We need a post that holds one end of a straw roll above the robot's frame. Two posts face each other, 180 mm apart, and the roll's spindle spans them.

Datum: the top face of the frame rail, a 20 × 20 mm slotted profile with 6 mm slots for M5 nuts. The post stands on that face, on the rail's centre line. The spindle's axis is 126 mm above it. The spindle is 8 mm thick; its ends have flats 6 mm apart, enter the post by 5 mm and must not turn. Crews lift it out upward without tools.

If a roll jams, the mat pulls each post with 27 N, 11 degrees off vertical. A deck 41 to 44 mm above the datum leaves 13 mm from the post's axis on its tightest side. Expect blown sand and sun. Forty a year.

The spindle needs a vertical guide that is open at the top, and the rail needs something a standard bracket can hold. A length of the rail's own kind of profile does both, so I saw it from 20 × 20 mm slotted 6063 and machine nothing.

- The slot is 6.2 mm wide, which leaves 0.2 mm on the spindle's flats: it slides in by hand and cannot turn. The slot is 6.5 mm deep, so the 5 mm end does not touch bottom.
- The slot runs the full length. A nut locked in it sets the spindle's height.
- The post is 160 mm long. The 34 mm above the axis guide the spindle as it drops in.
- Half the section is 10 mm, which leaves 3 mm to the deck.

The jammed pull is mostly downward. Its sideways part is 27 × sin 11° = 5 N, or 0.65 N m at the foot.

CAD program (CadQuery, mm):

```python
"""Front upright."""

import cadquery as cq

HALF = 10
SLOT_W, SLOT_LIP, SLOT_INSIDE, SLOT_KNEE, SLOT_FLOOR, SLOT_DEPTH = 6.2, 1.5, 13, 2.6, 5.2, 6.5
PROFILE_BORE, PROFILE_EDGE = 4.2, 1
TOP_Z = 246
FRAME_TOP = TOP_Z + HALF
FRONT_ROLL_Z = 382
ABOVE_SPINDLE = 34


def profile_points():
    quarter = [(HALF, PROFILE_EDGE - HALF), (HALF, -SLOT_W / 2), (HALF - SLOT_LIP, -SLOT_W / 2), (HALF - SLOT_LIP, -SLOT_INSIDE / 2),
               (HALF - SLOT_KNEE, -SLOT_INSIDE / 2), (HALF - SLOT_DEPTH, -SLOT_FLOOR / 2)]
    side, points = quarter + [(x, -y) for x, y in quarter[::-1]], []
    for _ in range(4):
        points += side
        side = [(-y, x) for x, y in side]
    return points


length = FRONT_ROLL_Z + ABOVE_SPINDLE - FRAME_TOP

result = (
    cq.Workplane("XY")
    .polyline(profile_points())
    .close()
    .moveTo(0, 0)
    .circle(PROFILE_BORE / 2)
    .extrude(length)
)
```
